Four cable sockets have to be held side by side in the wall of a control box worn on the belt, where plugs are pushed in and leads get tugged. The wall has a raised frame, 76 x 20 mm, with a 56 x 13 mm window in its centre and pilot holes for 2.9 mm screws 33.5 mm to each side of that centre, on the long axis. Each socket has a body 9.8 mm square, catches that spring out behind a 2 mm panel, and a front flange 11.5 mm square; ten holders are needed a year.

A flat plate does the job, printed solid in PETG because ten a year justify no tool.

It is 2 mm thick, the thickness that the sockets' catches grip. Its outline matches the frame at 76 x 20 mm, with 3 mm corners.

Four 10 mm square holes sit at 14 mm pitch. This leaves 2.5 mm between neighbouring flanges and 4 mm bars between the holes. The row spans 52 mm, so every socket body passes the 56 mm window.

The 3.3 mm screw holes lie 67 mm apart, beyond the window, where the frame backs the plate. Because the plate is separate from the box, the sockets can be snapped in and wired on the bench.

The part in CadQuery (millimetres):

```python
"""Socket plate. Four cable sockets snap into it from above; its long axis is y, and its underside, at z = 0, lies on the frame."""

import cadquery as cq

PLUG_W = 10
PLUG_YS = (-22, -8, 6, 20)
SOCKET_PLATE = (76, 20, 2)
SOCKET_PITCH = 67
CLEAR = {2: 2.4, 2.2: 2.6, 2.9: 3.3, 3: 3.4, 4: 4.5, 10: 10.5}
PLUG_Y = sum(PLUG_YS) / len(PLUG_YS)

length, width, thick = SOCKET_PLATE
plate = (
    cq.Workplane("XY")
    .box(width, length, thick, centered=(True, True, False))
    .edges("|Z")
    .fillet(3)
    .faces(">Z")
    .workplane()
    .pushPoints([(0, y - PLUG_Y) for y in PLUG_YS])
    .rect(PLUG_W, PLUG_W)
    .cutThruAll()
    .faces(">Z")
    .workplane()
    .pushPoints([(0, k * SOCKET_PITCH / 2) for k in (-1, 1)])
    .hole(CLEAR[2.9])
)

result = plate
```
